Each powered leg of a survey drone swings 75° on a 4 × 14 mm pin, and this half-shell, closed at the leg's mid-plane by a matching cover, holds pin and drive. With x outboard and y up from the pin, an M3 screw lies at y = 11, with a thrust collar of 7 mm diameter and 2.2 mm length at x = −14.65 and a 21 × 8 × 10 mm gear motor from x = 13.6; its nut travels ±8.4 mm on 3 mm journals; the crank, 8 mm thick, has a fork 15 mm long and 7 mm wide at the tip, swinging ±37.5° from upright, and a 10 mm tang leaving below, which swings outboard until the raised leg lies level and reaches y = 5 beneath the motor; and the drone's plate lies at y = 16.5, with M2.5 screws at x = −7.5 and 27.5, 11 mm off the mid-plane. A hard landing puts 146 N along the screw and 156 N on the pin; 6,000 are needed yearly.

The landing load must reach the plate without passing through the gearbox. The collar therefore runs in a close pocket, 0.1 mm free on each side, while the motor floats 0.3 mm between a bulkhead and a rib. Shared with the cover, the pocket sees 146 / 26 = 5.6 MPa. The pin bears on each half at 78 / (4 × 2.3) = 8.5 MPa.

Injection-moulded PA6-GF30 carries both and forms all the seats in one piece, with 1.4 mm walls. A slot guides the nut's journal, and its ends stop the stroke.

The fork's corner sweeps 15.4 mm above the pin, but the roof's underside is at 15.1 mm, so the roof has a window. Behind the pin the hole narrows to 3.2 mm, which traps it once the cover is on. Two spigots of 3.4 mm on the screw bosses locate the cover, and an ear takes the plate's screws.

The model, in CadQuery:

```python
"""Retract case. A spigot on each screw boss locates the cover."""

import math
import cadquery as cq

MOULD_PLAY = 0.15
M25_CLEAR = 2.7
M3_CLEAR = 3.2
RETRACT = 75  # the leg's swing in degrees, up to level outboard
PIVOT_X = 57.5
TANG_W = 10
TRUNNION_T = 8
CASE_IN, CASE_OUT, CASE_TAIL, CASE_LOW, CASE_STEP, CASE_TOP = -18, 13.6, 41, -4.5, 5.5, 16.5
CASE_HALF, CASE_WALL, CASE_DRAFT = 8, 1.4, 0.6
EAR_T, EAR_OUT, EAR_FROM, EAR_TO, RETRACT_BOLT_X = 2.4, 14.5, -12, 32, 50
CASE_SCREWS = [(-14.9, -1.4), (38, 8.6)]
CASE_BOSS = 5.4
CASE_PILOT = 1.6
CASE_SPIGOT = 3.4
CASE_SPIGOT_L = 1.5
LEAD_IN = 0.3
LEAD_HOLE, LEAD_HOLE_D = (36.8, 13.2), 2.6
SCREW_RISE = 11
GEAR_MOTOR = (21, 8, 10)
MOTOR_RIBS = (18, 30)
MOTOR_FLOAT = 0.3
COLLAR_D = 7
COLLAR_L = 2.2
COLLAR_AT = -14.65
COLLAR_PLAY = 0.1
PIN_D = 4
PIN_L = 14
PIN_BOSS = 7.4
PIN_EYE = 3.2
CROSS_NUT_L = 8.4
JOURNAL_D = 3
FORK_LEAN = RETRACT / 2
FORK_WINDOW = 18
FORK_ROOM = 12.3
NUT_OUT, NUT_IN = (SCREW_RISE * math.tan(math.radians(FORK_LEAN - a)) for a in (0, RETRACT))
NUT_STROKE = NUT_OUT - NUT_IN
CLAMP_XS = (33, 85)
CLAMP_BOLT = 11

EAR_HOLES = [RETRACT_BOLT_X - PIVOT_X, CLAMP_XS[1] - PIVOT_X]


def case_outline(inset, top):
    return [(CASE_IN + inset, CASE_LOW + inset), (CASE_OUT - inset, CASE_LOW + inset), (CASE_OUT - inset, CASE_STEP + inset),
            (CASE_TAIL - inset, CASE_STEP + inset), (CASE_TAIL - inset, top), (CASE_IN + inset, top)]


def trunnion_mouth():
    """The tang's way out below, and the window in which the fork's tips pass under the bottom plate."""
    return (
        cq.Workplane("XY")
        .moveTo(-TANG_W / 2 - 1.8, CASE_STEP - 1 - TANG_W)
        .rect(TANG_W + CASE_OUT, TANG_W, centered=False)
        .moveTo(0, CASE_TOP + 1 - CASE_WALL)
        .rect(FORK_WINDOW, 2 * CASE_WALL)
        .extrude(TRUNNION_T / 2 + 0.5, taper=CASE_DRAFT)
    )


def case_half(screw_hole):
    """Open toward z = 0, with the motor's cradle, the nut's guide, the thrust collar's pocket and the pivot's boss inside."""
    depth = CASE_HALF - CASE_WALL
    floor = cq.Plane.XY(origin=(0, 0, depth))

    case = cq.Workplane("XY").polyline(case_outline(0, CASE_TOP + 1)).close().extrude(CASE_HALF, taper=CASE_DRAFT)
    lean = CLAMP_BOLT * math.tan(math.radians(CASE_DRAFT))
    ear = (
        cq.Workplane("XY")
        .moveTo(EAR_FROM, CASE_TOP - EAR_T - lean)
        .rect(EAR_TO - EAR_FROM, 2 * EAR_T, centered=False)
        .extrude(EAR_OUT, taper=CASE_DRAFT)
    )
    above = cq.Workplane("XZ", origin=(0, CASE_TOP, 0)).rect(200, 200).extrude(-10)
    cavity = (
        cq.Workplane("XY")
        .polyline(case_outline(CASE_WALL, CASE_TOP - CASE_WALL))
        .close()
        .extrude(depth, taper=CASE_DRAFT)
    )
    case = case.union(ear).cut(above).cut(cavity)

    # screw bosses, the thrust block, and the bulkhead and rib between which the motor floats
    bosses = cq.Workplane(floor).pushPoints(CASE_SCREWS).circle(CASE_BOSS / 2).extrude(-depth, taper=CASE_DRAFT)
    blocks = (
        cq.Workplane(floor)
        .moveTo(CASE_IN + CASE_WALL / 2, SCREW_RISE)
        .rect(-FORK_ROOM - CASE_IN - CASE_WALL / 2, COLLAR_D + 2 * CASE_WALL, centered=(False, True))
        .moveTo(FORK_ROOM, SCREW_RISE)
        .rect(CASE_OUT - MOTOR_FLOAT - FORK_ROOM, GEAR_MOTOR[1] + CASE_WALL, centered=(False, True))
        .moveTo(CASE_OUT + GEAR_MOTOR[0] + MOTOR_FLOAT, CASE_SCREWS[1][1])
        .rect(CASE_BOSS / 2, 1.2, centered=(False, True))
        .extrude(-depth, taper=CASE_DRAFT)
    )
    collar_pocket = (
        cq.Workplane("XY")
        .moveTo(COLLAR_AT, SCREW_RISE)
        .rect(COLLAR_L + 2 * COLLAR_PLAY, COLLAR_D + 0.6)
        .extrude(depth - CASE_WALL, taper=CASE_DRAFT)
    )
    case = case.union(bosses).union(blocks).cut(collar_pocket)

    motor_ribs = (
        cq.Workplane(floor)
        .pushPoints([(x, SCREW_RISE) for x in MOTOR_RIBS])
        .rect(1, GEAR_MOTOR[1] + CASE_WALL)
        .extrude(GEAR_MOTOR[2] / 2 - depth)
    )
    guide = (
        cq.Workplane("XY", origin=((NUT_OUT + NUT_IN) / 2, SCREW_RISE, depth))
        .slot2D(NUT_STROKE + JOURNAL_D + 2.4, JOURNAL_D + 3)
        .slot2D(NUT_STROKE + JOURNAL_D, JOURNAL_D + 0.2)
        .extrude(CROSS_NUT_L / 2 + 0.15 - depth)
    )
    guide = guide.newObject(guide.faces("<Z").val().innerWires()[0].Edges()).chamfer(LEAD_IN)
    case = case.union(motor_ribs).union(guide).cut(trunnion_mouth())

    pin_boss = cq.Workplane(floor).circle(PIN_BOSS / 2).extrude(TRUNNION_T / 2 + MOULD_PLAY - depth)
    pin = cq.Workplane("XY").circle(PIN_D / 2 + 0.05).extrude(PIN_L / 2 + 0.1, both=True)
    case = (
        case.union(pin_boss)
        .cut(pin)
        .copyWorkplane(cq.Workplane("YX", origin=(0, 0, TRUNNION_T / 2 + MOULD_PLAY)))
        .pushPoints([(0, 0)])
        .cskHole(PIN_EYE, PIN_D + 2 * LEAD_IN, 90)
    )

    screws = cq.Workplane("XY").pushPoints(CASE_SCREWS).circle(screw_hole / 2).extrude(2 * CASE_HALF, both=True)
    lead = cq.Workplane("XY").pushPoints([LEAD_HOLE]).circle(LEAD_HOLE_D / 2).extrude(2 * CASE_HALF, both=True)
    lead_screw = (
        cq.Workplane("YZ", origin=(CASE_IN, SCREW_RISE, 0))
        .circle(M3_CLEAR / 2)
        .extrude(CASE_OUT - CASE_IN + 1)
    )
    ear_bolts = (
        cq.Workplane("XZ", origin=(0, CASE_TOP, 0))
        .pushPoints([(x, CLAMP_BOLT) for x in EAR_HOLES])
        .circle(M25_CLEAR / 2)
        .extrude(2 * EAR_T)
    )
    return case.cut(screws).cut(lead).cut(lead_screw).cut(ear_bolts)


half = case_half(CASE_PILOT)
spigots = cq.Workplane("XY").pushPoints(CASE_SCREWS).circle(CASE_SPIGOT / 2).extrude(-CASE_SPIGOT_L)
pilots = cq.Workplane("XY").pushPoints(CASE_SCREWS).circle(CASE_PILOT / 2).extrude(2 * CASE_HALF, both=True)
case = half.union(spigots).edges("<Z").chamfer(LEAD_IN).cut(pilots)

result = case
```
